We need a hand-turned lock for a drone's folding arm, 600 a year. Measure along the arm from its upright fold pin.

The arm's root is of black anodised 6061-T6 and carries an external thread, M33 x 1.5, from 22 to 37.5 mm. A shoulder at 40.5 mm ends the room behind. The hinge block has two cheeks, above and below the arm, which reach from 15.5 to 20 mm off its axis. They end in flats 18 mm from the pin, one for the open arm and one for the folded arm; the corners between the flats lie 20.8 mm from the pin. The lock must press on either flat and back off far enough to pass the corners.

A leaf spring on the arm presses on the lock's outside to stop it running back. Room is 40 mm across. It is tightened by gloved hand to about 2 N m; the hinge carries thrust and weight, but the arm's bending also presses the lock on the upper cheek. A rotor lifts up to 41 N, 378 mm from the pin, and the lower half of the hinge holds the arm 12.5 mm under its axis. Expect soot and spray.

A plain ring does this: it screws forward onto a flat and back to free the arm. It is turned from 6061-T6, with clamping face and thread cut in one chucking, so that the face runs true and bears on both cheeks. It is black anodised like the arm, and its thread is greased, since bare aluminium can gall on aluminium and corrodes in spray.

It is 18 mm long. Clamped, it reaches from 18 to 36 mm, which leaves 4.5 mm to the shoulder, or three turns. Backed off, its face stands at 22.5 mm and passes the 20.8 mm corners with 1.7 mm to spare. The thread runs the whole length, so 14 mm of it is engaged when clamped.

The outside is 38 mm, within the 40 mm of room. With 0.5 mm chamfers, the face keeps a ring from 33 to 37 mm across, which falls on the cheeks. At full thrust the arm's bending is 41 N x 378 mm, or 15.5 N m. Between the upper cheek, about 17 mm over the axis, and the lower half of the hinge it has a lever of 29.5 mm, so the ring presses on that cheek with about 530 N. Some 33 mm² of the face lie there, which makes 16 MPa; 6061-T6 yields at about 240 MPa. The cylinder is to be knurled for the glove and the leaf spring; the knurl is not drawn.

CAD program (build123d, mm):

```python
"""Lock sleeve."""

from build123d import *

FLAT_R = 18
LOCK_D = 33
SLEEVE_D = 38
SLEEVE_X = (FLAT_R, 36)
SLEEVE_EDGE = 0.5


def turned(profile, axis=Axis.Z):
    """Revolves a closed profile of (diameter, place along the axis)."""
    with BuildSketch(Plane.XZ) as half:
        Polygon(*[(a, d / 2) if axis == Axis.X else (d / 2, a) for d, a in profile], align=None)
    revolve(half.sketch, axis)


SLEEVE_OUTSIDE = [(SLEEVE_D - 2 * SLEEVE_EDGE, SLEEVE_X[0]), (SLEEVE_D, SLEEVE_X[0] + SLEEVE_EDGE), (SLEEVE_D, SLEEVE_X[1] - SLEEVE_EDGE), (SLEEVE_D - 2 * SLEEVE_EDGE, SLEEVE_X[1])]

with BuildPart() as sleeve:
    turned([*SLEEVE_OUTSIDE, (LOCK_D, SLEEVE_X[1]), (LOCK_D, SLEEVE_X[0])], Axis.X)

result = sleeve.part
```
